This pawl turns a 30-tooth ratchet by one tooth a stroke, and so feeds component tape by 4 mm. At the end of the stroke its back must land on a fixed stop and lock the wheel.

It pivots on a 3.95 mm pin on a swinging lever. Datum: that pin, with a line from it to the root of the driven tooth, 18.3 mm away. The wheel's centre is 24.5 mm from the pin and 14.8 from that root. The teeth are 1.9 mm deep with radial faces. The stop is 6 mm round; at the end of the stroke its centre is 6.3 mm along the line and 5.7 to the side away from the wheel. On that same side, 6.5 mm from the pin and 125 degrees from the line, a 0.3 mm spring wire hooks in and presses the nose to the wheel.

It pushes with up to 44 N, four times a second. Between lever and sprocket there is 1.7 mm. Light grease, indoors; 3,000 a year.

Nose and back both decide where the tape stops, so they must keep their size through constant impact. I use O1 tool steel: laser-cut, hardened, then ground on nose, back, faces and bore. Grinding last removes the distortion from hardening.

The pawl is 1.5 mm thick, which leaves 0.2 in the 1.7 mm gap. On the pin, 44 N gives 44/(3.95 x 1.5) = 7.4 MPa in the 4 mm bore.

The nose's front lies along the tooth's radial face, and its tip is rounded 0.75. Below it the body is cut away, so that only the nose touches the ratchet and the next teeth pass freely.

The back is flat, 2.7 mm from the line between pin and tooth. That is 5.7 less the stop's 3 mm radius, so it lands just as the nose finishes its step. A short tail carries a 2 mm hole for the spring wire.

CAD program (build123d, mm):

```python
"""Feed pawl. The pin is at the origin; the line from it to the tooth's root lies 61.1 degrees from x toward y, with the wheel on its right."""

from math import atan2, degrees, radians, tan
from build123d import *

T = 1.5  # the pawl's thickness
PIN_D = 4
TRACK_DEPTH = 1.2
TRACK_Y = 67
DECK_Y = TRACK_Y + TRACK_DEPTH
TEETH = 30
INDEX = 360 / TEETH
RATCHET_ROOT = 14.8
PAWL_R, PAWL_LAG = 24.5, 48  # a pawl's pivot lies so far out, and so many degrees behind its tip: on the tangent, so that load draws it in
FEED_TOOTH, STOP_TOOTH = 13 * INDEX + 0.12, 9 * INDEX + 0.3  # where the pawls engage; STOP is another pawl, which keeps the wheel from turning back
PAWL_BACK = 2.7
AXLE = Vector(283, DECK_Y - 19.5)


def polar(r, angle):
    return Vector(r, 0).rotate(Axis.Z, angle)


def heading(v):
    return degrees(atan2(v.Y, v.X))


FEED_PAWL, STOP_PAWL = (AXLE + polar(PAWL_R, a + PAWL_LAG) for a in (FEED_TOOTH, STOP_TOOTH))
PAWL_NOSE = polar(RATCHET_ROOT, 0) - polar(PAWL_R, PAWL_LAG)
FEED_TAIL = FEED_PAWL + polar(6.5, 186)


def outline(*corners):
    """A polygon; each corner is (x, y) or (x, y, radius)."""
    points, arcs, ends = [Vector(c[:2]) for c in corners], [], []
    for k, (p, corner) in enumerate(zip(points, corners)):
        back, on = (points[k - 1] - p).normalized(), (points[(k + 1) % len(points)] - p).normalized()
        run = corner[2] / tan(radians(back.get_angle(on)) / 2) if len(corner) == 3 else 0
        ends += [p + back * run, p + on * run]
        if run:
            arcs.append(Edge.make_tangent_arc(ends[-2], -back, ends[-1]))
    face = Face(Wire(arcs + [Edge.make_line(a, b) for a, b in zip(ends[1::2], ends[2::2] + ends[:1])]))
    return face if face.normal_at().Z > 0 else -face


def holes(d, *places):
    with Locations(*places):
        Hole(d / 2)


def pawl_corners(tooth, eye, bore):
    """A nose that reaches the tooth, a boss, and a tail round the spring's eye."""
    nose, boss = PAWL_NOSE.length, bore - 0.3
    front = [(-2.5, -boss, 3), (2, -boss, 3), (9, -0.35, 4), (nose - 3.5, 1.6, 3), (nose, 0, 0.75), (nose - 0.25, 2.8, 0.6), (nose - 4, 3.8, 5),
             (8, PAWL_BACK, 5), (boss - 1, PAWL_BACK, 2), (0.2, boss - 0.2, 2)]
    back = [(eye.length + 2.7, -2.7, 2.2), (eye.length + 2.7, 2.7, 2.2)]
    return [(*tuple(Vector(x, y).rotate(Axis.Z, angle))[:2], r) for corners, angle in ((front, tooth + heading(PAWL_NOSE)), (back, heading(eye))) for x, y, r in corners]


tooth = FEED_TOOTH
eye = FEED_TAIL - FEED_PAWL
bore = PIN_D

with BuildPart() as piece:
    extrude(outline(*pawl_corners(tooth, eye, bore)), T)
    holes(bore, (0, 0))
    holes(2, eye)

result = piece.part
```
